- First gear on a toy's small DC motor. It turns the drive through 90° into a face gear.
- Motor shaft: 2 mm steel, knurled, 9 mm long from the motor's face. The motor's bearing boss takes the first 1.6 mm.
- Face gear: acetal, module 0.6, 32 teeth, 20° pressure angle. Its teeth lie between 9.4 and 10.7 mm from its own axis; the shaft's end is 9.2 mm from that axis.
- From the motor's axis, the face gear's tooth tips are at 2.07 mm and the floor between them at 3.27 mm.
- Required ratio: 4:1.
- About 7,800 rpm under load, 2.8 mN·m at peak, with the motor stalled, greased, in a closed case.
- Must not creep on the shaft. Noise matters.
- 100,000 a year.

A 4:1 ratio against 32 teeth fixes 8 teeth. A standard 8-tooth gear has weak, undercut roots, so the teeth are shifted outward by 0.4 module. With this tooth form the root diameter becomes 3.6 mm and leaves 0.8 mm of nylon round the bore; unshifted, it would be under 0.6 mm. The tip diameter is 6.24 mm, which clears the face gear's floor by 0.15 mm.

The load is slight: 2.8 N·mm at a 2.4 mm pitch radius is 1.2 N. Only about 1.3 mm of the length meshes. The gear is 4.5 mm long for the sake of its grip on the shaft, with a 1.95 mm bore pressed over the knurl.

Nylon runs quietly against acetal. Straight teeth and a through bore draw cleanly from an injection mould.

The part in CadQuery (millimetres):

```python
"""Motor pinion. z runs out along the motor's shaft from the gear's inner end, which sits 4.5 mm from the motor's face; the outer end is flush with the shaft's end."""

import math
import cadquery as cq

MOTOR_STAGE = (0.6, 8, 32, 0.4)
BACKLASH = 0.1
PINION_TIP = 0.8
PINION_ROOT = 1.4
MOTOR_PRESS = 0.05


def polar(radius, degrees):
    return radius * math.cos(math.radians(degrees)), radius * math.sin(math.radians(degrees))


def involute(angle):
    return math.tan(angle) - angle


PRESSURE = math.radians(20)


def half_tooth(module, teeth, shift, radius):
    """Half the angle that a tooth spans at that radius."""
    pitch = module * teeth / 2
    thick = module * (math.pi / 2 + 2 * shift * math.tan(PRESSURE)) - BACKLASH / 2
    return math.degrees(thick / (2 * pitch) + involute(PRESSURE) - involute(math.acos(min(pitch * math.cos(PRESSURE) / radius, 1))))


def flank(module, teeth, shift, addendum, dedendum):
    """Radius and half angle at the root, at three points of the involute, and so at the tip."""
    pitch = module * teeth / 2
    root, tip = pitch + module * (shift - dedendum), pitch + module * (shift + addendum)
    start = max(pitch * math.cos(PRESSURE), root + 0.05)
    return [(r, half_tooth(module, teeth, shift, r)) for r in (root, start, 0.55 * start + 0.45 * tip, tip)]


def toothed(teeth, side, z):
    root, half = side[0]
    outline = cq.Workplane("XY", origin=(0, 0, z)).moveTo(*polar(root, -half))
    for k in range(teeth):
        up, down = ([polar(r, 360 * k / teeth + way * a) for r, a in side] for way in (-1, 1))
        after = polar(root, 360 * (k + 1) / teeth - half)
        outline = (
            outline.lineTo(*up[1])
            .threePointArc(up[2], up[3])
            .lineTo(*down[3])
            .threePointArc(down[2], down[1])
            .lineTo(*down[0])
            .lineTo(*after)
        )
    return outline.close()


def pinion(stage, z0, z1):
    module, teeth, _, shift = stage
    return toothed(teeth, flank(module, teeth, shift, PINION_TIP, PINION_ROOT), z0).extrude(z1 - z0)


bore = cq.Workplane("XY").circle((2 - MOTOR_PRESS) / 2).extrude(4.5)

result = pinion(MOTOR_STAGE, 0, 4.5).cut(bore)
```
